A robot's base joint is hollow so that its cables can rise through the middle. This part keeps the gear oil around them out of the cable way. It stands still while the joint turns about it. Heights count upward from the mounting face, which looks down.

- Mounting face: four M6 threads on a 134 mm circle, and an O-ring groove from 119 to 127 mm diameter.
- The opening in the base below that face is 154 mm across.
- From 16 to 125 mm, a sleeve with a 101 mm bore spins round the part at up to 670 rpm and must not touch it.
- From 167 to 179 mm, a lip seal for a 95 mm shaft runs on it at up to 100°/s.
- Above the seal the opening is 114 mm across.
- The cable bundle is 74 mm across.
- 1,500 a year.

The part is a tube with a foot flange. The seal fixes the outside at 95 mm, which leaves 3 mm all round to the spinning sleeve. An 80 mm bore gives the 74 mm bundle 3 mm on each side and leaves a 7.5 mm wall.

That wall suits ductile iron, sand cast on a core. The core forms the bore, so little metal is cut away, and the outside is turned all over. Where the seal runs, the tube is then plunge-ground to Ra 0.2 to 0.8 µm, as the spiral marks of turning would carry oil past the lip. Turning it from solid bar would waste most of a 148 mm blank.

The flange is 148 mm across and 8 mm thick. It covers the O-ring groove and the four 6.6 mm screw holes, yet passes the 154 mm opening in the base. The tube ends 192 mm above the mounting face, 13 mm past the seal. Its last 7 mm taper at 20° from 95 to 90 mm, to lead the seal's lip on, and the taper starts 6 mm past the seal. A 0.8 mm chamfer would be too small: it would narrow the end only to 93.4 mm, where a 95 mm shaft needs about 90 mm, and the lip could be cut or folded as the tube goes in.

The joint twists the cables in the bore, and they rub on its edges. Sharp edges would cut into their sheaths, so the bore has a 2 mm radius at both ends.

The part in build123d (millimetres):

```python
"""Cable tube, z upward; the mounting face lies at z = -6."""

import math
from typing import NamedTuple
from build123d import *

LEAD = 0.8  # lead-in chamfer of bores and shaft ends
PITCH = {3: 0.5, 4: 0.7, 5: 0.8, 6: 1, 8: 1.25, 10: 1.5, 12: 1.75, 16: 2, 20: 2.5, 24: 3}
TAP_DRILL = {3: 2.5, 4: 3.3, 5: 4.2, 6: 5, 8: 6.8, 10: 8.5, 12: 10.2, 16: 14, 20: 17.5, 24: 21}
CLEARANCE = {3: 3.4, 4: 4.5, 5: 5.5, 6: 6.6, 8: 9, 10: 11, 12: 13.5, 16: 17.5}
Z = Vector(0, 0, 1)


def polar(r, degrees):
    return r * math.cos(math.radians(degrees)), r * math.sin(math.radians(degrees))


def spaced(count, first=0.0):
    return [first + 360 * k / count for k in range(count)]


def circle_of(centre, r, angles):
    return [centre * Pos(*polar(r, a)) for a in angles]


def joined(arcs):
    """A face bounded by arcs (start, middle, end) and the lines between them."""
    edges = []
    for (a, mid, b), following in zip(arcs, arcs[1:] + arcs[:1]):
        if (a - b).length > 1e-6:
            edges.append(Edge.make_three_point_arc(a, mid, b))
        if (b - following[0]).length > 1e-6:
            edges.append(Edge.make_line(b, following[0]))
    return Face(Wire(edges))


def outline(corners, inset=0.0):
    """A polygon of corners (x, y) or (x, y, radius), moved in by inset."""
    points = [Vector(*c[:2]) for c in corners]
    hand = math.copysign(1, sum(a.cross(b).Z for a, b in zip(points, points[1:] + points[:1])))
    arcs = []
    for k, p in enumerate(points):
        u, v = (p - points[k - 1]).normalized(), (points[(k + 1) % len(points)] - p).normalized()
        turn = math.atan2(u.cross(v).Z, u.dot(v))
        inward = (Z.cross(u) + Z.cross(v)).normalized() * hand
        p = p + inward * (inset / math.cos(turn / 2))
        side = math.copysign(1, turn * hand)
        r = max(corners[k][2] - inset * side, 1.5) if len(corners[k]) > 2 else 0
        leg = r * math.tan(abs(turn) / 2)
        arcs.append((p - u * leg, p + inward * (side * r * (1 / math.cos(turn / 2) - 1)), p + v * leg))
    return joined(arcs)


def spun(corners, at=Location()):
    """A profile of corners (r, z) or (r, z, radius), revolved about the z of a place."""
    return at * Solid.revolve(Plane.XZ * outline(corners), 360, Axis.Z)


def cut(*tools):
    add(list(tools), mode=Mode.SUBTRACT)


class Drilled(NamedTuple):
    """A drilled hole, perhaps tapped, reamed or countersunk; depth is that of the full diameter."""

    at: Location
    d: float
    depth: float
    tap: float = 0
    thread: float = 0
    pitch: float = 0
    ream: bool = False
    sink: float = 0

    def solid(self):
        r, mouth = self.d / 2, (self.tap or self.d) / 2
        top = [(self.sink / 2, 0), (mouth, mouth - self.sink / 2)] if self.sink else [(mouth, 0)]
        thread = [(mouth, -self.thread), (r, -self.thread)] if self.tap else []
        return spun([(0, 0), *top, *thread, (r, -self.depth), (0, -self.depth - 0.3 * self.d)], self.at)


def tapped(at, size, thread, pitch=0):
    step = pitch or PITCH[size]
    return Drilled(at, size - pitch if pitch else TAP_DRILL[size], thread + math.ceil(2 * step), size, thread, pitch)


class Screws(NamedTuple):
    """A set of like screws, those from M10 up of class 12.9: each spot is the seat of a head, grip what they clamp."""

    size: int
    length: int
    grip: float
    spots: list

    def clear(self, start=0.0, sink=0):
        return [Drilled(s * Pos(0, 0, -start), CLEARANCE[self.size], self.grip - start + 1, sink=sink) for s in self.spots]

    def tapped(self, through=0):
        reach = through + 2 * PITCH[self.size] + 1 if through else self.length - self.grip + 1.5 * PITCH[self.size]
        return [tapped(s * Pos(0, 0, -self.grip), self.size, math.ceil(reach)) for s in self.spots]

    def seen(self, place):
        return self._replace(spots=[place * s for s in self.spots])


def machine(*features):
    for group in features:
        cut(*[f.solid() for f in group])


FLIP = Rot(180, 0, 0)


def from_output(size, length, grip, z, r, angles):
    """Screws that go in from below, their heads at z."""
    return Screws(size, length, grip, [s * FLIP for s in circle_of(Pos(0, 0, z), r, angles)])


SPIGOT_LENGTH = 6
CABLE_TUBE_SCREWS = from_output(6, 20, 8, -SPIGOT_LENGTH - 8, 67, spaced(4, 45))


class Turned(NamedTuple):
    """A round piece about z: its outside and its bore as corners (diameter, z) or (diameter, z, radius), both with rising z."""

    outside: list
    inside: list = []

    def solid(self):
        (_, z0), (_, z1) = self.outside[0], self.outside[-1]
        return spun([(d / 2, z, *r) for d, z, *r in self.outside + (self.inside or [(0, z0), (0, z1)])[::-1]])


def steps(start, *lands, lead=LEAD):
    """Corners of a stepped outside: lands (diameter, the z at which it ends), both ends chamfered."""
    corners = []
    for d, end in lands:
        corners += [(d, start), (d, end)]
        start = end
    (d0, z0), (d1, z1) = corners[0], corners[-1]
    return [(d0 - 2 * lead, z0), (d0, z0 + abs(lead)), *corners[1:-1], (d1, z1 - abs(lead)), (d1 - 2 * lead, z1)]


TUBE_SEAL = (95, 120, 12)


def make_turned(shape, *features):
    with BuildPart() as piece:
        add(shape.solid())
        machine(*features)
    return piece.part


CABLE_TUBE_TOP = 186
SEAL_LEAD = (90, 7)  # the taper that leads the seal's lip on: across at the top, and long
BORE_EDGE = 2  # radius of the bore's edges, on which the cables rub
CABLE_TUBE = Turned([*steps(-SPIGOT_LENGTH - CABLE_TUBE_SCREWS.grip, (148, -SPIGOT_LENGTH), (TUBE_SEAL[0], CABLE_TUBE_TOP))[:-2], (TUBE_SEAL[0], CABLE_TUBE_TOP - SEAL_LEAD[1]), (SEAL_LEAD[0], CABLE_TUBE_TOP)],
                    [(80, -SPIGOT_LENGTH - CABLE_TUBE_SCREWS.grip, BORE_EDGE), (80, CABLE_TUBE_TOP, BORE_EDGE)])

result = make_turned(CABLE_TUBE, CABLE_TUBE_SCREWS.clear())
```
